A glazed door of about 2 kg hangs on two plastic hinge blocks, in front of a face plate of 3 mm stainless sheet that is too thin to hold their screws. Design what takes those screws behind the sheet; 400 are needed a year. From a datum on the pin's line, midway between a block's two M6 screws, the screws lie 11 mm toward the door and 15.25 mm above and below. At the datum itself a gas fitting, 11.5 mm across its corners, comes back through the sheet at one of the two hinges. A steel rib stands on edge behind the sheet, its near side 15.5 mm from the pin's line, away from the door. The open door's centre of mass lies 150 mm from the pins, which pulls the upper block with about 10 N; knocks add to that. Water may reach the part.

Three millimetres of sheet hold only three turns of an M6 thread. A 6 mm plate welded behind it holds six, a full screw diameter, which is ample for 10 N and for knocks.

It is 316L, like a stainless face plate, so it welds to it and resists water. The plate is laser-cut to 36 × 52 mm with 4 mm corners, then drilled and tapped. One long edge lies 15.5 mm from the pin's line, so it meets the rib and can be welded to it; the door's pull then goes into the rib and not only into thin sheet.

A 13 mm hole at the datum clears the gas fitting by 0.7 mm at its corners. The plate is symmetrical above and below, so the same piece serves both hinges.

CAD program (FreeCAD, mm):

```python
"""Hinge backer. About the gas port, midway between the block's screws"""

import FreeCAD as App
import Part
from FreeCAD import Vector

HINGE_U = -152.5
HINGE_SCREW_U = -141.5
HINGE_SCREW_V = (8.5, 39)
BACKER_U, BACKER_L, BACKER_T = (-168, -132), 52, 6  # tapped plates behind the hinge blocks
HINGE_PORT_V = sum(HINGE_SCREW_V) / 2
HINGE_PORT_HOLE = 13


def drill(shape, d, depth, places=((0, 0),)):
    return shape.cut([Part.makeCylinder(d / 2, depth, Vector(x, y, 0)) for x, y in places])


def pad(size, radius, length, at=(0, 0)):
    """A rectangle with round corners, extruded."""
    corner = Vector(at[0] - size[0] / 2, at[1] - size[1] / 2, 0)
    box = Part.makeBox(size[0], size[1], length, corner)
    upright = [e for e in box.Edges if e.BoundBox.ZLength > length / 2]
    return box.makeFillet(radius, upright)


backer = pad((BACKER_U[1] - BACKER_U[0], BACKER_L), 4, BACKER_T, (sum(BACKER_U) / 2 - HINGE_U, 0))
backer = drill(backer, HINGE_PORT_HOLE, BACKER_T)
backer = drill(backer, 6, BACKER_T, [(HINGE_SCREW_U - HINGE_U, v - HINGE_PORT_V) for v in HINGE_SCREW_V])

result = backer
Part.show(result)
```
